Two equal weights sit in the foot of a moored buoy, and each must bring at least 30 kg. They lie on one another between a well 407 mm across above and a keel plate below, inside a drum of 573 mm bore that floods with fresh water. Four M16 studs pass through both, 162.6 mm from the centre at 75, 165, 255 and 345°, and clamp the stack; their length leaves 43 mm for the pair. The clamped faces also carry lightning current. At assembly the hull is upside down and a hoist with two hooks lowers each over the studs. The yearly need is 60.

Weight in little height calls for steel, and a flat disc needs only a laser and two tapped holes. At 550 mm across and 19.05 mm thick, one weighs 0.2376 m² × 0.01905 m × 7,850 kg/m³ = 35.5 kg, or 35.3 kg after its holes. The pair is 38.1 mm high, inside the studs' 43 mm.

The diameter leaves 11.6 mm to the drum all round, so water can pass. The stud holes are 20 mm: 2 mm of play on each side lets a hanging disc find four studs at once.

Two M10 threads right through, 240 mm out on opposite sides, take lifting eyes for the hooks. Plain 30 mm holes would put the hooks under the disc. The first disc has room for them there, outside the 407 mm well. The second has none: it lands on the first, and the hooks under it are caught between the two and hold it up, with 35 kg over the fingers that free them. The eyes have 17 mm of thread, so they end 2 mm inside the 19.05 mm plate; they take the hoist's hooks on top and are unscrewed once the disc has landed. Their holes are drilled and tapped after galvanising, so that no zinc clogs the threads. The discs are galvanised and not painted, which keeps metal on metal in the studs' grip.

The model, in build123d:

```python
"""Ballast. Two threads take lifting eyes for the hoist's hooks."""

from math import cos, radians, sin
from build123d import *

def sind(angle):
    return sin(radians(angle))


def cosd(angle):
    return cos(radians(angle))


def turned(x, y, angle):
    return x * cosd(angle) - y * sind(angle), x * sind(angle) + y * cosd(angle)


SLAB = 19.05
CLEAR = {3: 3.2, 4: 4.5, 5: 5.5, 6: 6.6, 8: 9, 16: 18}
LOBES = (-90, 30, 150)
BALLAST_R = 275
HOIST_EYE_AT = 240
HOIST_EYE_D = 10  # M10, drawn at the thread's full size: drilled 8.5 and tapped after galvanising
RACK_ANGLE = LOBES[1]
RACK_RODS = [(x, y) for x in (-115, 115) for y in (-115, 115)]
KEEL_STUDS = [turned(x, y, RACK_ANGLE) for x, y in RACK_RODS]  # the four M16 studs that clamp the stack


def holes(places, diameter):
    """Round holes as a sketch of their own, for the caller to cut out."""
    with BuildSketch() as sketch:
        with Locations(*places):
            Circle(diameter / 2)
    return sketch.sketch


def bolted_disc_outline(radius):
    with BuildSketch() as sketch:
        Circle(radius)
        add(holes(KEEL_STUDS, CLEAR[16] + 2), mode=Mode.SUBTRACT)
    return sketch.sketch


with BuildPart() as part:
    extrude(bolted_disc_outline(BALLAST_R), amount=SLAB)
    extrude(holes([(-HOIST_EYE_AT, 0), (HOIST_EYE_AT, 0)], HOIST_EYE_D), amount=SLAB, mode=Mode.SUBTRACT)

result = part.part
```
